The nose of a plush dog sits on the front of its stuffed muzzle and is the first thing a child pulls. Zero is the outer face of the cloth.

- Cloth: knit, 1 mm thick, pressed to 0.75 mm, with a 5 mm punched hole that may stretch.
- Behind it a lock washer is pushed on. Its four sprung fingers close to a 4.46 mm hole, 7.25 mm behind zero, and need a shoulder to catch on. Cloth thickness varies, so a second catch is wanted.
- Pull: 90 N straight out. The nose fits the small-parts gauge, so it must not come off.
- Room: 25 mm wide, 18 high and 10 forward; 14 mm back into the stuffing.
- It should look like a dog's nose, black and glossy, with nostrils.
- Output: 100,000 a year.

Face and fixing can be one piece, which leaves no joint between them to fail. Black ABS, injection moulded, gives the gloss and the toughness.

The dome is 21 mm wide, 15 high and 7.5 deep, broad above and narrower below, with two nostril dimples. It is hollowed from behind to a wall of about 2 to 3 mm, so that the front doesn't sink as it cools; 1.5 mm is left under the dimples, and 3.4 mm in front of the post's bore.

A 5.5 mm post fills the cloth's hole, which the knit then grips. Behind the cloth it narrows to 4.4 mm for the washer's fingers, and two barbs 1.6 mm apart give the two catches. The first shoulder lies 7.27 mm behind zero, just past the finger tips.

A 2 mm bore up the post keeps its section thin. Even at the 4.2 mm waist between the barbs, 10.7 mm² remains, and 90 N gives 8.4 MPa.

CAD program (build123d, mm):

```python
"""Nose."""

import math
from build123d import *

CLOTH = 1  # knitted backing with its pile pressed flat
NOSE_W, NOSE_H, NOSE_DEEP, NOSE_WALL = 21, 15, 7.5, 2
NOSTRIL_D, NOSTRIL_X, NOSTRIL_Y = 4.4, 4.2, -1
POST_D, POST_NECK, POST_CORE, POST_BARB, POST_BARBS = 5.5, 4.4, 2, 1.6, 2
WASHER_HIGH = 6.5
NIP = 0.25  # by which the lock washer squeezes the cloth


def turned(*points):
    """Revolves the outline (radius, height) about Z."""
    with BuildPart() as body:
        with BuildSketch(Plane.XZ):
            Polygon(*points, align=None)
        revolve(axis=Axis.Z)
    return body.part


WASHER_Z = NIP - CLOTH
POST_CATCH = WASHER_Z - WASHER_HIGH - 0.02
POST_END = POST_CATCH - POST_BARBS * POST_BARB


def barbed_post(top):
    """It passes the cloth, and the lock washer ratchets over its barbs until the cloth is nipped."""
    neck, full = POST_NECK / 2, POST_D / 2
    barbs = [point for z in (POST_CATCH - k * POST_BARB for k in range(POST_BARBS)) for point in ((full, z), (full, z - 0.3), (neck - 0.1, z - POST_BARB))]
    core = [(POST_CORE / 2, POST_END), (POST_CORE / 2 - 0.1, top - 1), (0, top - 1)]
    return turned((0, top), (full + 0.06, top), (full, -CLOTH), (full, POST_CATCH + 2.5), (neck, POST_CATCH), *barbs, *core)


def nose_dome(inset):
    """Broad above and pointed below."""
    w, h, deep = NOSE_W / 2 - inset, NOSE_H / 2 - inset, NOSE_DEEP - inset
    outline = [(w * math.sin(a) * (1 + 0.14 * math.cos(a)), h * math.cos(a)) for a in (k * math.pi / 6 for k in range(12))]
    turns = [math.radians(a) for a in (10, 22, 34, 46, 58, 70, 80, 87)]
    with BuildPart() as dome:
        for turn in turns:
            share = math.cos(turn) / math.cos(turns[0])
            with BuildSketch(Plane.XY.offset(deep * (math.sin(turn) - math.sin(turns[0])) / (1 - math.sin(turns[0])))):
                with BuildLine():
                    Spline(*[(x * share, y * share) for x, y in outline], periodic=True)
                make_face()
        loft()
    return dome.part


def nostrils():
    return [Pos(side * NOSTRIL_X, NOSTRIL_Y, NOSE_DEEP + 0.6) * Solid.make_sphere(NOSTRIL_D / 2 + 0.4) for side in (1, -1)]


with BuildPart() as nose:
    add(nose_dome(0))
    with Locations((0, 0, -0.8)):
        add(nose_dome(NOSE_WALL), mode=Mode.SUBTRACT)
    add(nostrils(), mode=Mode.SUBTRACT)
    add(barbed_post(NOSE_DEEP - NOSE_WALL - 0.4))

result = nose.part
```
